A timing link keeps the two shells of a grab in step. It has two parallel bars, one on each side of the hydraulic cylinder, and this is the bar.

One end turns on a 40 mm pin in a pressed-in steel bush, 50 mm outside and 15 mm long, which needs grease from an M8 × 1 nipple on the bar. The other end, 393.6 mm away, takes the 60 mm spigot of a cross hub that ties both bars together.

If one shell is blocked, the link carries 109 kN in push or pull, half of it in each bar. The barrel reaches 41.3 mm from the centreline, its eye on the same pin 42 mm, and the levers begin at 60.5 mm; the bar lives between them without touching. It works in concrete dust. Yearly need: 400.

There is 19.2 mm between barrel and lever, so the bar is 15.9 mm S355 plate, with its inner face 43 mm from the centreline. That leaves 1.7 mm to the barrel, 1 mm to its eye and 1.6 mm to the lever.

The shank is 44 mm wide. In pull it sees 54,500 / (44 × 15.9) = 78 N/mm². In push it would buckle sideways at about 196 kN as a pin-ended strut, 3.6 times the load.

The bushed eye has a 52 mm radius, for 27 mm of wall beside the 50 mm bore. Its flanks run straight for 35 mm, by which the bar is held for boring. The nipple sits on a shoulder toward the shank, 66 mm from the pin and 33° off the bar's line, away from the eye's loaded walls; a 5 mm hole leads to the bush.

The other eye has a 44 mm radius and a 60.4 mm hole, into which the hub is welded. The outline is laser cut, and the bush's bore gets its last cut after welding.

CAD program (FreeCAD, mm):

```python
"""Link bar. The eye for the base pin lies at the origin; the hub is welded into the other."""

from math import atan2, cos, degrees, radians, sin, sqrt
import FreeCAD as App
import Part
from FreeCAD import Vector

T16 = 15.88
LEAD_IN = 1.0  # chamfer at bores and ends
WELD_PLAY = 0.4  # on the diameter, where a round piece is welded into a cut hole
HINGE_X, HINGE_Z = 200, 350
STEEL_BUSH_D = 50
LEVER_R = 72
LEVER_ANGLE = 120
LOWER_R, LOWER_ANGLE = 69, -84  # the arm under the right hinge keeps both shells in step
LINK_EYE_R = 52
LINK_HUB_EYE_R = 44
LINK_WIDTH = 44
LINK_BLEND = 20
LINK_FLAT = 35  # the large eye's straight sides, by which it is held for boring
LINK_NIPPLE_R, LINK_NIPPLE_ANGLE, LINK_SHOULDER = 66, 33, 8  # the nipple sits on a shoulder toward the shank, away from the eye's loaded walls
HUB_SPIGOT_D = 60
LINK_GREASE_D = 5
NIPPLE_D = 8
NIPPLE_THREAD = 8


def polar(radius, angle, about=Vector(0, 0, 0)):
    return about + Vector(radius * cos(radians(angle)), radius * sin(radians(angle)), 0)


UPPER_PIN, LOWER_PIN = polar(LEVER_R, LEVER_ANGLE), polar(LOWER_R, LOWER_ANGLE)
BASE_PIN_AT = Vector(-HINGE_X - UPPER_PIN.x, HINGE_Z + UPPER_PIN.y, 0)
LINK_PIN_AT = Vector(HINGE_X + LOWER_PIN.x, HINGE_Z + LOWER_PIN.y, 0)
LINK_LENGTH = BASE_PIN_AT.distanceToPoint(LINK_PIN_AT)


def flank(p):
    """The edges along one side of the link, from the large eye to the hub's eye."""
    return [
        Part.LineSegment(p[0], p[1]).toShape(),
        Part.LineSegment(p[1], p[2]).toShape(),
        Part.LineSegment(p[2], p[3]).toShape(),
        Part.Arc(p[3], p[4], p[5]).toShape(),
        Part.LineSegment(p[5], p[6]).toShape(),
        Part.Arc(p[6], p[7], p[8]).toShape(),
    ]


def turned(*points):
    """A turned piece about z from the (diameter, z) points of its half section."""
    corners = [Vector(d / 2, 0, z) for d, z in points]
    face = Part.Face(Part.makePolygon(corners + corners[:1]))
    return face.revolve(Vector(0, 0, 0), Vector(0, 0, 1), 360)


def bore(d, depth, lead_in=LEAD_IN):
    """What a boring bar takes out of a plate: a pin bore with a lead-in at both mouths."""
    return turned((0, 0), (d + 2 * lead_in, 0), (d, lead_in), (d, depth - lead_in), (d + 2 * lead_in, depth), (0, depth))


def hole(d, depth):
    """A flat-bottomed hole that goes down from z = 0."""
    return Part.makeCylinder(d / 2, depth, Vector(0, 0, -depth))


def blind_hole(d, depth):
    """A drilled blind hole that goes down from z = 0, with the drill's point."""
    return turned((0, 0), (d, 0), (d, -depth), (0, -depth - 0.3 * d))


seat = polar(LINK_NIPPLE_R, LINK_NIPPLE_ANGLE)
tip = polar(LINK_SHOULDER, LINK_NIPPLE_ANGLE + 90, seat)

# centres of the blends from the shank to the nipple's seat and to the hub's eye
blend_y = LINK_WIDTH / 2 + LINK_BLEND
seat_blend_x = (LINK_NIPPLE_R + LINK_BLEND - blend_y * sin(radians(LINK_NIPPLE_ANGLE))) / cos(radians(LINK_NIPPLE_ANGLE))
seat_blend = Vector(seat_blend_x, blend_y, 0)
hub_reach = sqrt((LINK_HUB_EYE_R + LINK_BLEND) ** 2 - blend_y ** 2)
hub_blend = Vector(LINK_LENGTH - hub_reach, blend_y, 0)
hub_angle = degrees(atan2(-blend_y, hub_reach))

side = [
    Vector(0, LINK_EYE_R, 0),
    Vector(LINK_FLAT, LINK_EYE_R, 0),
    tip,
    polar(LINK_BLEND, LINK_NIPPLE_ANGLE - 180, seat_blend),
    polar(LINK_BLEND, (LINK_NIPPLE_ANGLE - 270) / 2, seat_blend),
    polar(LINK_BLEND, -90, seat_blend),
    polar(LINK_BLEND, -90, hub_blend),
    polar(LINK_BLEND, (hub_angle - 90) / 2, hub_blend),
    polar(LINK_BLEND, hub_angle, hub_blend),
]
other_side = [Vector(p.x, -p.y, 0) for p in side]
eye = Part.Arc(side[0], Vector(-LINK_EYE_R, 0, 0), other_side[0]).toShape()
hub_eye = Part.Arc(other_side[-1], Vector(LINK_LENGTH + LINK_HUB_EYE_R, 0, 0), side[-1]).toShape()
outline = Part.Wire([eye] + flank(other_side) + [hub_eye] + flank(side)[::-1])

part = Part.Face(outline).extrude(Vector(0, 0, T16))
part = part.cut(Part.makeCylinder((HUB_SPIGOT_D + WELD_PLAY) / 2, T16, Vector(LINK_LENGTH, 0, 0)))
part = part.cut(bore(STEEL_BUSH_D, T16, LEAD_IN / 2))

on_seat = App.Placement(
    Vector(seat.x, seat.y, T16 / 2),
    App.Rotation(Vector(0, 0, 1), LINK_NIPPLE_ANGLE) * App.Rotation(Vector(0, 1, 0), 90),
)
core = blind_hole(NIPPLE_D - 1, NIPPLE_THREAD + 3)
for tool in (hole(NIPPLE_D, NIPPLE_THREAD), hole(LINK_GREASE_D, LINK_NIPPLE_R), core):
    part = part.cut(tool.transformed(on_seat.toMatrix()))

result = part.removeSplitter()
Part.show(result)
```
